A non-spill coupling needs a sliding valve sleeve round a fixed stem. Zero is its front face when shut, flush with the stem's; distances run rearward.

Outside: a 5.7 bore with two O-rings, 5.5 x 1, in 7.3 grooves centred at 0.8 and 2.5. The rear ring must seal on the sleeve; the front one serves the insert that pushes the sleeve back. At 3.7 the bore opens at 45° to a 6.9 chamber, and that cone is the front stop. A ring 5.6 to 6.9 across, at 13.5, must stop the sleeve after 3.7 of travel.

Inside: the stem's 3.1 head with an O-ring, 1.8 x 0.8, in a 1.9 groove centred at 1.05, then a 1.8 rod with liquid round it. A spring 5.2 across, of 0.6 wire, bears at 4.2 with 8 to 13 N.

Water and 70% ethanol, 1 bar, 0 to 49 °C. Quantity: 200,000 a year.

Two sealing faces decide how this is moulded: neither may carry a seam. The tool pulls along the axis and parts behind the shoulder, and a pin in the cavity forms the seal bore. Unfilled medical PP has no glass fibre to scratch the rings.

The nose is 5.6 across, which squeezes the rear ring by 15%. Its first 1.5 mm tapers to 5.2, so it slips back under the rear ring easily and only brushes the front one.

The 3.2 bore leaves 0.65 mm for the stem's 0.8 cord, about 0.14 mm of squeeze once the ring is stretched on. It must be held to about 0.025 mm, which is tight for a moulding. A 20° flare leads the ring in.

A 45° shoulder meets the front stop. The 6.6 skirt houses the spring, and a length of 9.8 mm gives the 3.7 mm of travel. Two flats, 0.15 mm deep, keep the gate's stub off the chamber wall.

The model, in FreeCAD:

```python
"""Sleeve. Its long taper slips under the rear bore seal and only brushes the front one, which is there for the insert."""

import FreeCAD as App
import Part
from FreeCAD import Vector
from math import radians, tan

HEIGHT = 15.5
DRAFT = 0.6
EDGE = 0.2
SEAM_Y = 16
SPIGOT_L = 3.5
NOSE_D = 5.6
BORE_D = 5.7
FACE_Y = 5.5
NOSE_L = 8.9
OVERTRAVEL = 0.3
STOP_Y = 9.2
SLEEVE_BORE = 3.2
NOSE_TAPER, TAPER_L, SEAL_LEAD, SEAL_LEAD_ANGLE = 0.2, 1.5, 0.4, 20
SKIRT_D, SKIRT_FLAT, SEAT_Y, SEAT_D, SEAT_LEAD = 6.6, 0.15, 9.7, 5.4, 1.2
DAM_L = 0.5
SPIGOT_Y = SEAM_Y + SPIGOT_L
COUPLED = round(NOSE_L - FACE_Y, 1)
STROKE = COUPLED + OVERTRAVEL
SLOPE = tan(radians(DRAFT))

nose, skirt, hole = NOSE_D / 2, SKIRT_D / 2, SLEEVE_BORE / 2
flare = hole + SEAL_LEAD * tan(radians(SEAL_LEAD_ANGLE))
shoulder, seat, end = STOP_Y - (BORE_D - NOSE_D) / 2 - FACE_Y, SEAT_Y - FACE_Y, SPIGOT_Y - DAM_L - STROKE - FACE_Y
lean = (end - seat) * SLOPE


def polygon(points):
    """Face in the XY plane through the given corners."""
    corners = [Vector(x, y, 0) for x, y in points]
    return Part.Face(Part.makePolygon(corners + corners[:1]))


profile = polygon([(hole, SEAL_LEAD), (flare, 0), (nose - NOSE_TAPER, 0), (nose, TAPER_L), (nose, shoulder), (skirt, shoulder + skirt - nose), (skirt, seat),
                   (skirt - lean, end), (SEAT_D / 2 + lean, end), (SEAT_D / 2, seat), (hole + 2 * EDGE, seat), (hole, seat - SEAT_LEAD)])
sleeve = profile.revolve(Vector(0, 0, 0), Vector(0, 1, 0), 360)
# Round both rims of the front face
rims = [e for e in sleeve.Edges if isinstance(e.Curve, Part.Circle) and abs(e.CenterOfMass.y) < 1e-5]
sleeve = sleeve.makeFillet(EDGE, rims)

# Two flats keep the gate's stub off the chamber's wall
flat = skirt - SKIRT_FLAT
narrow = flat - end * SLOPE
flats = polygon([(-narrow, seat - end), (narrow, seat - end), (flat, seat),
                 (narrow, seat + end), (-narrow, seat + end), (-flat, seat)])
flats.translate(Vector(0, 0, -HEIGHT / 2))
sleeve = sleeve.common(flats.extrude(Vector(0, 0, HEIGHT)))

result = sleeve
Part.show(result)
```
